A cabinet door turns on two concealed hinges. We need the fixed half, which holds the pin. All distances are from the vertical hinge axis, seen from the front.

The leaf sits in a corner of the cabinet's steel edge. One face of that corner lies 4.6 mm in front of the axis and ends 3.4 mm to its left. The other lies 11.2 mm to the left and runs back to a flange 10.2 mm behind the axis. The corner's inside radius is 1.2 mm. The door's own flange passes 5.1 mm from the axis as it swings.

The pin has a knurled shank, 5.28 mm in diameter and 30 long, below a collar; it must never turn or drop. With someone leaning on the open door, the lower pin is pushed sideways with 400 N, 16.5 mm above the leaf. The place is indoors, dusty and splashed. We need 6,000 a year.

Space round the axis decides this leaf. It is 2 mm S355, laser cut, curled and folded, then welded in and coated with the cabinet. The eye has a 5.2 mm bore and is 9.2 mm outside, so the door's flange clears it by 0.5 mm. In 3 mm sheet the eye's radius would be 5.6 mm, and the flange, at 5.1, would strike it.

From the eye the sheet runs flat along the front face of the corner, then folds back along the side face. The weld therefore holds on two faces at right angles, which suits a load that can pull in any horizontal direction. The fold's outside radius is 4 mm, so it stays clear of the corner's 1.2 mm radius and both faces lie flat. The folded leg ends 1.8 mm short of the flange behind.

The leaf is 30 mm long, to grip the whole knurled shank, which is 0.08 mm larger than the bore. Curl and weld still have to be tested at 400 N.

The part in CadQuery (millimetres):

```python
"""Body leaf."""

import math

import cadquery as cq

SHEET = 1.2  # the cabinet's sheet, and the inside radius of the cabinet's bends
OPEN_W = 354
DOOR_W = 392
DOOR_T = 1.5
EYE = 5.2
LEAF = 30
BODY_LEAF = 2
DOOR_LEAF = 2.5
HINGE_X = DOOR_W / 2 - DOOR_T - DOOR_LEAF - EYE / 2
thickness = BODY_LEAF
tail = HINGE_X - OPEN_W / 2 - SHEET - BODY_LEAF / 2
leg = 12

r = (EYE + thickness) / 2
bend = 1.5 * thickness
half = thickness / 2
r_in, r_out = r - half, r + half


def polar(radius, degrees):
    angle = math.radians(degrees)
    return radius * math.cos(angle), radius * math.sin(angle)


# The eye curls 290 degrees from the end of the tail
start, end = -90, 200
middle = (start + end) / 2

result = (
    cq.Workplane("XY")
    .moveTo(-tail - half, leg - r)
    .lineTo(-tail - half, -r + bend)
    .tangentArcPoint((-tail + bend, -r_out), relative=False)
    .lineTo(0, -r_out)
    .threePointArc(polar(r_out, middle), polar(r_out, end))
    .lineTo(*polar(r_in, end))
    .threePointArc(polar(r_in, middle), (0, -r_in))
    .lineTo(-tail + bend, -r_in)
    .tangentArcPoint((-tail + half, -r + bend), relative=False)
    .lineTo(-tail + half, leg - r)
    .close()
    .extrude(LEAF)
)
```
